Front half of the wide head of an 8-channel pipette. Heights are from the tip stripper's face, depths forward from the seam, widths from the middle.

- Rear half: 82.6 mm wide at the foot (4.5), 100.4 at the shoulder (71), top at 74.6. Its lap stands 1.1 past the seam, 1.05 to 2.05 inside the skin. Its 2.2 mm screws reach 5.5 past the seam at (±41.2, 33.5), (±45, 62) and (±10.6, 69.3).
- Stripper: 76.4 × 11, slides out at the foot.
- Cylinder block: 78.4 × 9.5, heights 13.1 to 27.9, with a 12 wide deck up to 29.5. Its two ears, 2 thick, lie just behind the seam and bear on the front bosses at (±41.2, 33.5). Hold it both ways.
- Piston bar: front face 4.5 deep, slides between 29.8 and 51; keep it from turning.
- Ejector yoke: 9 thick, ±38.4 wide, sweeps 53.5 to 64.5. Its 10.6 mm tube rises through the neck, and its rods at ±36 carry 3.6 mm springs that stand on the block's deck.
- Neck: 14 mm tube, bore 10.9, foot at 66.3, 3.06 hole in front at 70.6. It pushes down with 60 N when tips are loaded, pulls up with 40 N when they are dropped, and must not turn.
- Nut: 22.4 mm, from 75 up.

Ethanol wipes; 6,000 a year.

The shell is both the skin and the seat for the works, so I mould it in PC-ABS with 2 mm walls and put the seats on ribs that draw straight out from the seam.

Two cradle ribs take the block. The upper one lies under its deck, and two stops bear on top, so it cannot move up or down. Two long ribs end 0.2 mm from the piston bar and keep it from swinging. They stop at 53.1, short of the yoke.

The neck stands on a 1.5 mm ledge that takes the 60 N. A 3 mm peg enters its hole, stops it turning and, with the clamp, takes the pull. The seat is 0.04 mm tight, and the seam is open by 0.2 mm across the shoulder, so the two upper screws really clamp the neck before the halves meet.

Screw bosses are about 4.6 mm across at the seam, with 1.8 mm pilot holes. A recess up the side seams and along the shoulder, to 8 mm from the middle, takes the rear lap. The gate is at the shoulder, beneath the nut.

The part in CadQuery (millimetres):

```python
"""Front shell."""

import math
import cadquery as cq

DRAFT = 0.6
SLOPE = math.tan(math.radians(DRAFT))
PITCH = 9
HEAD_WALL, HEAD_LEAN, HEAD_CORNER, HEAD_EDGE = 2, 0.5, 3, 2
HEAD_SIDE = [(41.3, 5.8), (47.7, 38.5), (50.2, 71)]
HEAD_FOOT_Y, HEAD_TOP_Y = 4.5, 74.6
HEAD_FACE = [(2, 8.8, 6.4, 15, 0), (20, 10.6, 7.6, 19.5, 0.3), (40, 12, 8.4, 26.5, 1.1), (58, 12.7, 8.9, 29.5, 1.4), (77, 12.9, 9.1, 29, 1.4)]
RIB = 1.5
HEAD_SCREWS = [(s * x, y) for s in (-1, 1) for x, y in ((41.2, 33.5), (45, 62))]
NECK_SCREWS = [(-10.6, 69.3), (10.6, 69.3)]  # clamp the shells on the neck
CLAMP_GAP = 0.2
PLATE_Y = 11.1
PLATE_T = 2
CUP_Y = PLATE_Y + PLATE_T
BLOCK_L = 78.4
BLOCK_W = 9.5
DECK_Y, DECK_T, DECK_W = 27.9, 1.6, 12
BLOCK_TOP_Y = DECK_Y + DECK_T
EAR_Y = HEAD_SCREWS[2][1]
GUIDE_X = 2 * PITCH
BAR_FRONT = 4.5
EJECT = 6
STRIPPER_L = 76.4
STRIPPER_W = 11
ROD_X = 36
YOKE_Y = 59.5
YOKE_H = 5
GUIDE_TOP_Y = YOKE_Y - EJECT - 0.4
NUT_Y = 75
NUT_LIP = 1.5
NECK_D = 14
NECK_BORE = 10.9
LEDGE_Y = YOKE_Y + YOKE_H + 0.3
NECK_Y = LEDGE_Y + RIB
PEG_D, PEG_Y = 3, 70.6
WAVE_H = 2
FLANGE_Y = NUT_Y + NUT_LIP + WAVE_H


def post(d, z0, z1):
    """A round post or core pin, d across at z0, that narrows by the draft toward z1."""
    height = abs(z1 - z0)
    direction = cq.Vector(0, 0, 1 if z1 > z0 else -1)
    return cq.Workplane(obj=cq.Solid.makeCone(d / 2, d / 2 - height * SLOPE, height, cq.Vector(0, 0, z0), direction))


def slab(x, y, z):
    """A block between pairs of coordinates."""
    return cq.Workplane("XY", origin=(x[0], y[0], z[0])).box(x[1] - x[0], y[1] - y[0], z[1] - z[0], centered=False)


def rib(x, y, z0, z1):
    """A block that narrows by the draft from z0 toward z1."""
    return (
        cq.Workplane("XY", origin=(sum(x) / 2, sum(y) / 2, z0))
        .rect(abs(x[1] - x[0]), abs(y[1] - y[0]))
        .extrude(z1 - z0, taper=DRAFT)
    )


def head_outline(inset):
    """Four arcs: the sides, the shoulder and the foot."""
    right, left = HEAD_SIDE, [(-x, y) for x, y in HEAD_SIDE]
    outline = cq.Sketch()
    for i, points in enumerate((right, left, (right[2], (0, HEAD_TOP_Y), left[2]), (right[0], (0, HEAD_FOOT_Y), left[0]))):
        arc = cq.Edge.makeThreePointArc(*(cq.Vector(*p) for p in points))
        center = arc.arcCenter()
        outline = outline.push([(center.x, center.y)]).circle(arc.radius() - inset, mode="i" if i else "a").reset()
    return outline.vertices().fillet(HEAD_CORNER - inset * 0.75).reset()


def head_form(inset):
    """The front half of the head, inset from its skin."""
    sections, reach = [], 53
    for y, middle, side, shield, step in HEAD_FACE:
        drops = [(shield / 2, 0), (shield - 2, 0), (shield, 0.06), (shield + 2.5, 0.4), (shield + 6, 0.75), (shield + 13, 1), (reach, 1)]
        half = [(x, middle - inset - (middle - step - side) * (x / reach) ** 2 - step * drop) for x, drop in drops]
        points = [*((-x, z) for x, z in half[::-1]), (0, middle - inset), *half]
        section = (
            cq.Workplane("XZ", origin=(0, y, 0))
            .spline(points, parameters=[0, 14, 21, 24.5, 27, 29, 40, 53, 66, 77, 79, 81.5, 85, 92, 106])
            .lineTo(reach, -1)
            .lineTo(-reach, -1)
            .close()
        )
        sections.append(section.val())
    form = (
        cq.Workplane("XY")
        .placeSketch(head_outline(inset), head_outline(inset + HEAD_LEAN).moved(cq.Location(cq.Vector(0, 0, 14))))
        .loft(ruled=True)
        .intersect(cq.Workplane(obj=cq.Solid.makeLoft(sections)))
    )
    if not inset:
        form = form.faces(">Z").edges().fillet(HEAD_EDGE)
    return form


def head_openings():
    """Where the stripper passes the wall, and the neck's seat, which is 0.04 tight."""
    return [
        rib((-STRIPPER_L / 2 - 0.35, STRIPPER_L / 2 + 0.35), (0, HEAD_FOOT_Y + 4.2), -1, STRIPPER_W / 2 + 0.25),
        post(NECK_D - 0.04, FLANGE_Y, NECK_Y).rotate((0, 0, 0), (1, 0, 0), -90),
    ]


def clamp_gap():
    return slab((-ROD_X, ROD_X), (LEDGE_Y - 1, 100), (-1, CLAMP_GAP))


def head_shell(bar_side, bosses):
    """What both shells share: skin, cradles for the cylinder block, bosses, and ledge, cradle and peg for the neck"""
    root, grown = 14, 14 * SLOPE
    cradles = (CUP_Y + 1.5, DECK_Y - RIB - DECK_W / 2 * SLOPE)
    room = head_form(HEAD_WALL)
    for y, half in (*((y, 50) for y in cradles), (LEDGE_Y, 12)):
        room = room.cut(rib((-half, half), (y - grown, y + RIB + grown), root, 0))
    for y in cradles:
        room = room.union(rib((-BLOCK_L / 2 - 0.1, BLOCK_L / 2 + 0.1), (y - 1, y + RIB + 1), -1, BLOCK_W / 2 - (DECK_Y - y - RIB / 2) * SLOPE))
    for s in (-1, 1):  # guides of the piston bar, stops over the block's deck, and the neck's cradle
        room = room.cut(rib((s * (GUIDE_X - 0.7), s * (GUIDE_X + 0.7)), (BLOCK_TOP_Y, GUIDE_TOP_Y), root, bar_side + 0.2))
        room = room.cut(rib((s * (ROD_X - 1.3), s * (ROD_X + 0.2)), (BLOCK_TOP_Y - 0.08, EAR_Y + 3), root, 2.4))
        room = room.cut(rib((s * 3.9, s * 5.3), (LEDGE_Y + 0.5, HEAD_TOP_Y), root, 4.8))
    room = room.cut(rib((-1.7, 1.7), (LEDGE_Y + 0.5, HEAD_TOP_Y), root, 5))
    for x, y in HEAD_SCREWS:
        room = room.cut(rib((x, x * 1.2), (y - 1.9, y + 1.9), root, 0))
    for x, y in NECK_SCREWS:
        room = room.cut(rib((x - 1, x + 1), (LEDGE_Y + 0.5, HEAD_TOP_Y), root, 0))
    for d, top in bosses:
        for x, y in HEAD_SCREWS + NECK_SCREWS:
            room = room.cut(post(d, root, top).translate((x, y, 0)))

    shell = head_form(0).cut(room)
    for opening in head_openings():
        shell = shell.cut(opening)
    bore = cq.Workplane("XZ", origin=(0, LEDGE_Y - 1, 0)).circle(NECK_BORE / 2 + 0.05).extrude(-(RIB + 2))
    peg = post(PEG_D, NECK_D / 2 + 1, NECK_BORE / 2 + 0.25).translate((0, PEG_Y, 0))
    return shell.cut(bore).union(peg)


def head_lap(inset, z0, z1):
    """The half lap up both sides and along the shoulder, broken at the stripper and the neck"""
    plane = cq.Workplane("XY", origin=(0, 0, z0))
    return (
        plane.placeSketch(head_outline(inset))
        .extrude(z1 - z0)
        .cut(cq.Workplane("XY", origin=(0, 0, z0)).placeSketch(head_outline(HEAD_WALL + 0.05)).extrude(z1 - z0))
        .cut(slab((-STRIPPER_L / 2 - 1, STRIPPER_L / 2 + 1), (0, 9), (-2, 2)))
        .cut(slab((-NECK_D / 2 - 1, NECK_D / 2 + 1), (NECK_Y, 80), (-2, 2)))
    )


part = head_shell(BAR_FRONT, [(4.9, 0)]).cut(head_lap(0.95, -1, 1.3)).cut(clamp_gap())
for x, y in HEAD_SCREWS:
    part = part.cut(post(1.8, -1, 6.3).translate((x, y, 0)))
for x, y in NECK_SCREWS:
    part = part.cut(post(1.8, -1, 9.5).translate((x, y, 0)))

result = part
```
